This hatch closes the electronics bay on the back of a survey drone and must lie flush with the fuselage, in rain, dust and sun, with 150 needed a year. The opening is 327 mm long with 12 mm corner radii; it is about 171 mm wide at the front, where its side edges lie 27 mm below the crown, and 121 mm wide at the rear, where they lie 18 mm below it, while the crown itself falls 25 mm from front to rear. A ledge 3.1 mm under the outer surface carries foam tape 8 mm wide and 3 mm thick, which seals when squeezed by a third; two M5 inserts sit on the centre line, 22 and 285 mm behind the opening's front edge, and the air may pull on the hatch with 300 Pa.

The seal sets the wall. Foam squeezed from 3 to 2 mm on a ledge 3.1 mm down leaves 1.1 mm for a flush lid. Suction is small: 300 Pa on about 0.05 m² is 15 N, shared by ten screws.

A thin, doubly curved sheet of this size suits vacuum forming, with one simple tool for 150 a year. I choose ASA because it stands sunlight, and paint it white to keep it cool. The lid continues the fuselage's own surface, and its arch stiffens it lengthwise without ribs, though its sides can still spread.

The edge is routed 0.5 mm inside the opening all round, which leaves room for trimming error and for growth in the sun. Two 5.5 mm holes, drilled square to the surface, give the M5 screws some play. Eight 3.4 mm holes do the same for the M3 screws along the sides.

With screws only on the centre line, the side edges would press on the foam by the lid's own stiffness, and that is far too little. Squeezed by a third, even soft foam pushes back with about 5 kPa, which is 0.04 N on each millimetre of the tape. A strip of the lid 1 mm wide, held at the crown and 75 mm long, would bend by 0.04 × 75³ / (3 × 2000 × 0.111) = 25 mm under that, with 2000 MPa for ASA. The sides would lift until the foam is hardly squeezed, and rain could reach the electronics. So four M3 screws hold each side, 90 mm apart and close inside the foam.

Between two of these screws, a strip of the side 40 mm wide is curved by 2.2 mm across, which gives it about 23 mm⁴, and it bends by 0.04 × 90⁴ / (384 × 2000 × 23) = 0.15 mm. The foam also presses 14 mm outside the screws and turns the lid over them. As an arch held along both rows, 69 mm from crown to screw, the lid gives way there by 0.04 × 14² × (69 / 6 + 14 / 3) / (2000 × 0.111) = 0.57 mm. Together that is 0.7 mm at the foam's full push, so the forming tool turns the sides in by 0.7 mm at the foam, which pushes them back flush. The program draws the lid as it then lies.

The ledge ends with the foam, so I ask its designer for eight lugs with M3 inserts, 8 mm across and in line with the holes, that reach inward from it and up to the lid's underside. On each side they stand 28, 118, 208 and 298 mm behind the opening's front edge, and 67, 65, 57 and 43 mm from the centre line, which leaves about 1 mm to the foam. These holes lie inside the seal, so each screw also has a nylon sealing washer under its head. The seal then still needs a spray test.

The part in CadQuery (millimetres):

```python
"""Avionics hatch, in its place on the aircraft: x to the left from the centre line, y aft, z up from the ground.

The opening's front edge lies at y = 530, where the crown is at z = 395.
"""

import math
import cadquery as cq

SKIN = 1.1  # hatch, tail and pod wall
SEAM = 0.5  # gap round hatches and covers
FUSELAGE = (
    (10, 11, 252, 230, 0), (30, 26, 273, 219, 0.01), (80, 57, 312, 197, 0.03), (160, 89, 350, 173, 0.05),
    (260, 108, 375, 158, 0.07), (380, 117, 390, 152, 0.07), (520, 117, 395, 152, 0.07), (680, 107, 388, 160, 0.07),
    (850, 88, 371, 174, 0.07), (1000, 70, 352, 189, 0.07), (1150, 53, 334, 205, 0.06), (1300, 41, 318, 218, 0.04),
    (1450, 35, 308, 226, 0.02), (1600, 33, 304, 232, 0.01), (1720, 32, 301, 237, 0), (1760, 32, 301, 237, 0),
)
AVIONICS_HATCH = (((530, 420), (530, 368), (857, 352), (857, 420)), 12)  # corners, radius of the lower two
AVIONICS_SCREWS = ((552, 0), (815, 0))  # M5: y, x
SIDE_SCREWS = ((558, 67), (648, 65), (738, 57), (828, 43))  # M3, close inside the foam on both sides: y, x


def curvatures(rows):
    """Second derivatives of the natural splines through a table's columns."""
    steps = [b[0] - a[0] for a, b in zip(rows, rows[1:])]
    out = []
    for column in list(zip(*rows))[1:]:
        bend = [0.0] * len(rows)
        for _ in range(60):
            for k in range(1, len(rows) - 1):
                a, b = steps[k - 1], steps[k]
                kink = (column[k + 1] - column[k]) / b - (column[k] - column[k - 1]) / a
                bend[k] = (6 * kink - a * bend[k - 1] - b * bend[k + 1]) / (2 * (a + b))
        out.append(bend)
    return out


FUSELAGE_BENDS = curvatures(FUSELAGE)


def blend(rows, bends, at):
    """A table's row at any station, on fair curves through its rows."""
    k = sum(row[0] < at for row in rows[1:-1])
    step = rows[k + 1][0] - rows[k][0]
    t = (at - rows[k][0]) / step
    return [(1 - t) * a + t * b + step**2 / 6 * (((1 - t) ** 3 - 1 + t) * bend[k] + (t**3 - t) * bend[k + 1])
            for a, b, bend in zip(rows[k][1:], rows[k + 1][1:], bends)]


def hull_spot(y, turn):
    """Point and outward normal of the fuselage; turn 0 is its left flank, pi / 2 its spine."""
    def at(y, a):
        half, top, bottom, full = blend(FUSELAGE, FUSELAGE_BENDS, y)
        r = 1 + full * math.sin(2 * a) ** 2
        return cq.Vector(half * r * math.cos(a), y, (top + bottom) / 2 + (top - bottom) / 2 * r * math.sin(a))
    along, around = at(y + 0.1, turn) - at(y - 0.1, turn), at(y, turn + 0.001) - at(y, turn - 0.001)
    return at(y, turn), along.cross(around).normalized()


def hull_point(y, turn, inset):
    point, n = hull_spot(y, turn)
    return point - cq.Vector(n.x, 0, n.z) * (inset / (n.x**2 + n.z**2))


def hull_section(y, inset):
    points = [hull_point(y, math.pi + k * math.pi / 14, inset) for k in range(28)]
    return cq.Wire.assembleEdges([cq.Edge.makeSpline(points, periodic=True, parameters=list(range(29)))])


def hull(inset, start, end):
    """The body between two stations, made smaller all round by inset."""
    count = min(max(round((end - start) / 10), 6), 36)
    stations = [start + (end - start) * (1 - math.cos(math.pi * k / count)) / 2 for k in range(count + 1)]
    return cq.Solid.makeLoft([hull_section(y, inset) for y in stations])


def halving(too_low, low, high):
    for _ in range(30):
        middle = (low + high) / 2
        low, high = (middle, high) if too_low(middle) else (low, middle)
    return low


def on_spine(y, x=0):
    point, n = hull_spot(y, halving(lambda a: hull_spot(y, a)[0].x > x, 0, math.pi))
    return cq.Plane(origin=point, xDir=cq.Vector(n.z, 0, -n.x), normal=n)


def peg(plane, d, start, end):
    """A cylinder along a plane's z."""
    return cq.Workplane(plane).workplane(offset=start).circle(d / 2).extrude(end - start)


def hatch_prism(hatch, gap=0):
    """A hatch's opening seen from the side, made smaller by gap and drawn out across the body."""
    corners, radius = hatch
    outline = cq.Workplane("YZ", origin=(-150, 0, 0)).polyline(corners).close()
    if gap:
        outline = outline.offset2D(-gap)
    return outline.extrude(300).edges("|X").edges("not >Z").fillet(radius - gap)


def hatch(outline, start, end, holes):
    lid = hatch_prism(outline, SEAM).intersect(cq.Workplane(obj=hull(0, start, end)))
    lid = lid.cut(cq.Workplane(obj=hull(SKIN, start, end)))
    for plane, d in holes:
        lid = lid.cut(peg(plane, d, -5, 3))
    return lid


AVIONICS_HOLES = [(on_spine(*at), 5.5) for at in AVIONICS_SCREWS]
AVIONICS_HOLES += [(on_spine(y, side * x), 3.4) for y, x in SIDE_SCREWS for side in (1, -1)]
AVIONICS_SPAN = (520, 867)

result = hatch(AVIONICS_HATCH, *AVIONICS_SPAN, AVIONICS_HOLES)
```
